This closes the underside of a countertop cutter's base and lets the motor's cooling air out. Datum: the bowl's axis; y runs backwards.

Inside faces of the base: x = ±125.5, y = -128.5 and 345.5, front corners 46.5 mm radius. The cover lies against two rails along the sides, which cover x = 104.5 to 125.5 and widen round each front foot to a radius of 19 mm. Rubber feet with a 21 mm top and an M8 stud screw into the rails at (±102, -103) and (±114, 334). The rails also have M4 threads at (±118, 115).

Turning just above it, 7 mm clear: a 100 mm pulley at the datum, a 50 mm pulley at (0, 236) and a 50 mm idler at (-24, 155), joined by a belt.

Air: 0.019 m³/s, slower than 4 m/s. No finger may reach the belt; nothing of 12.5 mm may enter. The worktop below is often wet. Make 2,000 a year.

A flat sheet is enough, because the feet clamp it at four corners and the rails back its long sides. I use 304, 1 mm, cut by laser without a fold. The outline stays 1.5 mm inside the base all round, so it needs no fitting.

The feet's studs pass through 9 mm holes. Two M4 screws in 5 mm holes hold the long sides near the middle, where the feet are 437 mm apart.

The air leaves through 32 slots of 45 × 5 mm, in two banks of sixteen. Together they open about 7,000 mm², so the air moves at 0.019 / 0.007 = 2.7 m/s. A 5 mm slot keeps out a 12.5 mm object. The banks lie between x = 57.5 and 98.5 on each side: outside the large pulley, which ends at 50, and inside the rails. So no slot lies under a moving part.

The model, in FreeCAD:

```python
"""Bottom cover."""

import FreeCAD as App
import Part
from FreeCAD import Vector

SHEET = 1.5
COVER_T = 1
BASE_W, BASE_FRONT, BASE_BACK, BASE_R = 254, -130, 347, 48
FRONT_FOOT, REAR_FOOT, COVER_SCREW = (102, -103), (114, 334), (118, 115)
VENT_W, VENT_L, VENT_PITCH, VENT_ROWS, OUTLETS, OUTLET_X, OUTLET_Y = 5, 45, 12, 54, 4, 78, 90  # two banks of air outlets
FEET = [(side * x, y) for side in (1, -1) for x, y in (FRONT_FOOT, REAR_FOOT)]
COVER_SCREWS = [(side * COVER_SCREW[0], COVER_SCREW[1]) for side in (1, -1)]
VENTS = [
    (side * OUTLET_X + (i - (OUTLETS - 1) / 2) * VENT_PITCH, OUTLET_Y + (j - (OUTLETS - 1) / 2) * VENT_ROWS)
    for side in (1, -1)
    for i in range(OUTLETS)
    for j in range(OUTLETS)
]

inset = 2 * SHEET


def upright_edges(shape):
    return [e for e in shape.Edges if abs(e.CenterOfMass.z - COVER_T / 2) < 1e-6]


width = BASE_W - 2 * inset
cover = Part.makeBox(
    width, BASE_BACK - BASE_FRONT - 2 * inset, COVER_T, Vector(-width / 2, BASE_FRONT + inset, 0)
)
cover = cover.makeFillet(BASE_R - inset, [e for e in upright_edges(cover) if e.CenterOfMass.y < 0])
cover = cover.makeFillet(4, [e for e in upright_edges(cover) if e.CenterOfMass.y > 0])

r = VENT_W / 2
s = VENT_L / 2 - r
outline = Part.Wire([
    Part.LineSegment(Vector(r, -s, 0), Vector(r, s, 0)).toShape(),
    Part.Arc(Vector(r, s, 0), Vector(0, s + r, 0), Vector(-r, s, 0)).toShape(),
    Part.LineSegment(Vector(-r, s, 0), Vector(-r, -s, 0)).toShape(),
    Part.Arc(Vector(-r, -s, 0), Vector(0, -s - r, 0), Vector(r, -s, 0)).toShape(),
])
vent = Part.Face(outline).extrude(Vector(0, 0, COVER_T))

holes = [Part.makeCylinder(9 / 2, COVER_T, Vector(x, y, 0)) for x, y in FEET]
holes += [Part.makeCylinder(5 / 2, COVER_T, Vector(x, y, 0)) for x, y in COVER_SCREWS]
holes += [vent.translated(Vector(x, y, 0)) for x, y in VENTS]

result = cover.cut(holes)
Part.show(result)
```
